We need a post that carries a cabinet's upper frame down through its base. Four stand in each machine, 480 a year.

Take the top of the steel floor plate as zero. The plate is 3 mm thick. The underside of a 3 mm aluminium deck lies at 298 mm, and on the deck rests a steel tube with a 1.5 mm wall. Plate, deck and tube wall each have a 6.6 mm hole on the post's axis.

Each post takes up to 500 N in compression, and 150 N in tension when somebody pushes the cabinet sideways.

Beside two of the posts, between 171 and 183 mm up, the flat end of a fixed bar lies 9 mm from the axis. The base is dry inside. A fitter must be able to hold the post while both ends are tightened.

The post sets a distance and passes a small load straight down, so a bar with a thread in each end is enough. I saw 6061-T6 hexagon bar to 298 mm and tap M6 into both ends, 16 mm deep. Screws from below and above then clamp plate, deck and tube to it.

A hexagon gives the spanner its hold without any milling. At 16 mm across flats, 5 mm of metal remains beside the thread. The section there is 222 - 28 = 194 mm², so 500 N makes 2.6 MPa. Buckling is far off, at about 30 kN with pinned ends.

The neighbouring bar decides how the post is turned. A flat lies 8 mm from the axis and clears it by 1 mm, but a corner, at 9.2 mm, would touch. The fitter sets a flat toward the bar before tightening.

CAD program (FreeCAD, mm):

```python
"""Spacer post."""

import math

import FreeCAD as App
import Part
from FreeCAD import Vector

PLATE_T = 3
FLOOR_Z = 63
FLOOR_TOP = FLOOR_Z + PLATE_T
DECK_Z = 364
SPACER_AF = 16
END_THREAD = 16


def hexagon(flats):
    radius = flats / 2 / math.cos(math.radians(30))
    points = [Vector(radius * math.cos(math.radians(60 * i)), radius * math.sin(math.radians(60 * i)), 0)
              for i in range(6)]
    return Part.Face(Part.makePolygon(points + points[:1]))


SPACER_L = DECK_Z - FLOOR_TOP


def tapped_ends(bar, length):
    """M6 in both ends of a bar that stands on z = 0."""
    for z, way in ((0, 1), (length, -1)):
        start = Vector(0, 0, z)
        axis = Vector(0, 0, way)
        bar = bar.cut(Part.makeCylinder(3, END_THREAD, start, axis))
        bar = bar.cut(Part.makeCylinder(2.5, END_THREAD + 4, start, axis))
        bar = bar.cut(Part.makeCone(2.5, 0, 1.5, start + axis * (END_THREAD + 4), axis))
    return bar


length = SPACER_L

post = hexagon(SPACER_AF).extrude(Vector(0, 0, length))
result = tapped_ends(post, length).removeSplitter()
Part.show(result)
```
